- Carries a 10 kg antenna reflector that turns against a spacecraft's spin, at 15 rpm and at most 30.
- Heights are from the underside of the lower bearing.
- Bearings, 50 × 66 × 8 mm, steel: at 0 to 8 and 162 to 170 mm.
- Motor rotor, bore 51 mm: at 33 to 50 mm, pushed on from below and bonded.
- Encoder ring, bore 55 mm: from 100 to 108 mm, put on from above. The encoder's fixed part, bore 64 mm, lies just below it, at 90 to 99 mm.
- Reflector hub on top: a 24.94 mm spigot and three 5.5 mm holes on a 37 mm circle. An end plate below has three 4.5 mm holes on the same circle.
- A spring in the housing presses the lower bearing down on the end plate with 120 N, and so draws the hub down on the upper bearing.
- Torque 3.9 N m at peak; 7 g at launch.
- Vacuum, with wide temperature changes.
- One a year.

Torque is no problem for a 50 mm shaft; keeping the bearing fits through temperature changes is. Over 50 K, a 50 mm aluminium seat grows about 0.03 mm more than a steel bearing ring. Titanium differs by under 0.01 mm, and is lighter than steel. So I turn the shaft from titanium grade 2.

The diameters step so that every part goes on from its own end. Bearing seats are 49.99 mm, the rotor's seat is 50.97 mm and the encoder's 54.9 mm. A 58 mm collar between 50 and 100 mm stops the rotor on one side and the encoder ring on the other, and passes the encoder's fixed part with 3 mm all round. The spring keeps the upper bearing's inner ring against the hub and the lower one's against the end plate, so these two locate the bearings. The step at 162 mm only backs the upper one.

A 25 mm bore runs right through, saves weight and centres the hub's spigot. The wall still has room for three M5 threads above and three M4 below, on the 37 mm circle.

The hub and the end plate close the bore at both ends. Without a vent, some 80 cm³ of air could only creep out through the joints in vacuum. So a 3 mm hole runs through one side of the wall at 135 mm, between the encoder ring and the upper bearing, and lets the air out into the housing, which has a vent of its own.

CAD program (build123d, mm):

```python
"""Despin shaft. The underside of the lower bearing, height 0 in the brief, is z = 20 here."""

import math
from build123d import *

DESPIN_BEARING_D = 50  # bore
DESPIN_BEARING_OD = 66  # outer diameter
DESPIN_BEARING_B = 8  # width
DESPIN_BEARING = (DESPIN_BEARING_D, DESPIN_BEARING_OD, DESPIN_BEARING_B)
LOWER_BEARING_Z = 20
UPPER_BEARING_Z = 182
STATOR_STACK = 13
STATOR_Z = 55
ROTOR_BORE = 51
ENCODER_Z, ENCODER_T, ENCODER_GAP, ENCODER_BORE = 110, 9, 1, 55
WHEEL_Z = ENCODER_Z + ENCODER_T + ENCODER_GAP
SHAFT_BORE = 25
SHAFT_CIRCLE = 18.5
SHAFT_VENT_D, SHAFT_VENT_Z = 3, 155  # lets the air out of the bore, between the encoder ring and the upper bearing


def polar(radius, angle):
    return radius * math.cos(math.radians(angle)), radius * math.sin(math.radians(angle))


def around(radius, count, first=0):
    return [polar(radius, first + 360 * k / count) for k in range(count)]


def corners(x, y):
    return [(a * x, b * y) for a in (-1, 1) for b in (-1, 1)]


def bore(plane, places, d, depth):
    """Holes of this depth behind a plane; cut them with mode=Mode.SUBTRACT."""
    return [Solid.make_cylinder(d / 2, depth, Plane(plane.from_local_coords(p), z_dir=-plane.z_dir)) for p in places]


def turned(*profile, edge=0.5):
    """Turned about z from radius and height; outside corners are chamfered, except where an edge is too short for it."""
    with BuildPart() as part:
        with BuildSketch(Plane.XZ) as section:
            Polygon(*profile, align=None)
            face = section.sketch_local.face()
            sharp = [v for v in vertices() if v.X > 0 and sum(face.is_inside((v.X + a, v.Y + b)) for a, b in corners(0.1, 0.1)) == 1 and min(e.length for e in face.edges() if e.distance_to(v) < 1e-6) > 2.2 * edge]
            if edge:
                chamfer(sharp, edge)
        revolve(axis=Axis.Z)
    return part.part


SHAFT_TOP = UPPER_BEARING_Z + DESPIN_BEARING[2]

seat, rotor, collar = DESPIN_BEARING[0] / 2 - 0.005, ROTOR_BORE / 2 - 0.015, STATOR_Z + STATOR_STACK + 2
with BuildPart() as shaft:
    add(turned((SHAFT_BORE / 2, LOWER_BEARING_Z), (seat, LOWER_BEARING_Z), (seat, 46), (rotor, 46), (rotor, collar), (29, collar), (29, WHEEL_Z), (ENCODER_BORE / 2 - 0.05, WHEEL_Z),
               (ENCODER_BORE / 2 - 0.05, UPPER_BEARING_Z), (seat, UPPER_BEARING_Z), (seat, SHAFT_TOP), (SHAFT_BORE / 2, SHAFT_TOP)))
    add(bore(Plane.XY.offset(SHAFT_TOP), around(SHAFT_CIRCLE, 3), 5, 16) + bore(Plane.XY.offset(LOWER_BEARING_Z + 13), around(SHAFT_CIRCLE, 3), 4, 13), mode=Mode.SUBTRACT)
    add(bore(Plane.YZ.offset(ENCODER_BORE / 2), [(0, SHAFT_VENT_Z)], SHAFT_VENT_D, ENCODER_BORE / 2), mode=Mode.SUBTRACT)  # through one side of the wall only

result = shaft.part
```
